- Turns the nut that clamps a sander's tilting table, by hand and without tools.
- Datum: the nut's inner end, on its axis. The table's bracket is a flat face 2 mm behind it.
- Nut: hexagon, 15.875 mm across flats, 32 mm long. An M6 bolt with an 18 mm washer closes its outer end.
- The motor, a cylinder of 90 mm radius, lies parallel to the nut with its axis 111 mm away, and begins 8 mm from the datum. The handle can't sweep through it.
- The table reaches 26 mm beyond the datum, on the side of the nut away from the motor. It comes within 61 mm of the nut's axis when level and 43 mm when tilted by 45°.
- The nut's tight position varies from machine to machine and with wear.
- Hand force up to 100 N; at least 4 Nm wanted from 50 N.
- 1,000 needed each year, in dusty shops.

50 N must give 4 Nm, so the lever is 90 mm long to the middle of its 15 mm ball.

A lever of that length meets the motor over part of a turn, and nobody knows where the nut will come tight. So the hub has a twelve-point socket: with the bolt out, the handle goes back on in steps of 30°, clear of the motor. The hub's radius is 13 mm, inside the 21 mm between nut axis and motor. It is 0.4 mm short at each end, so the bolt tightens on the nut and the washer only retains the handle.

The lever leans outward by 13°, which leaves about 35 mm behind the ball for fingers, but only about 7 mm where the ball passes the table. With the table tilted by 45°, the lever strikes its edge by about 1.5 mm. So the handle must be set to work in the 140° or so that are clear of both motor and table, which is room for a quarter turn and a 30° step. 100 N bends it at the hub, where it is 14 mm thick, with 7.7 Nm, or 29 MPa. Cast A356 aluminium carries that. It is parted through hub and lever, drilled, broached and polished for the hand.

The model, in CadQuery:

```python
"""Lock handle."""

from math import cos, radians, sin
import cadquery as cq


def polar(r, angle):
    return r * cos(radians(angle)), r * sin(radians(angle))


LOCK_AF = 15.875
LOCK_L = 32
HANDLE_L = 90
HANDLE_TILT = 13

HANDLE_HUB = [(0.4, 13), (12, 13), (24, 12.6), (LOCK_L - 0.4, 11)]
SOCKET_R = (LOCK_AF / 2 + 0.05) / cos(radians(30)), (LOCK_AF / 2 + 0.05) / cos(radians(15))
HANDLE_SOCKET = [polar(SOCKET_R[k % 2], 15 * k) for k in range(24)]  # twelve points: the handle is reset in steps of 30 degrees

lever = cq.Plane(origin=(20, 0, 0), xDir=(*polar(1, 90 - HANDLE_TILT), 0), normal=(0, 0, 1))

hub = (
    cq.Workplane("XY")
    .polyline([(HANDLE_HUB[0][0], 0), *HANDLE_HUB, (HANDLE_HUB[-1][0], 0)])
    .close()
    .revolve(360, (0, 0, 0), (1, 0, 0))
)
arm = (
    cq.Workplane(lever)
    .polyline([(0, 0), (0, 7.5), (HANDLE_L, 4), (HANDLE_L, 0)])
    .close()
    .revolve(360, (0, 0, 0), (1, 0, 0))
)
knob = cq.Workplane(lever).center(HANDLE_L, 0).sphere(7.5)
socket = cq.Workplane("YZ").polyline(HANDLE_SOCKET).close().extrude(LOCK_L)

handle = hub.union(arm).union(knob).cut(socket)

result = handle
```
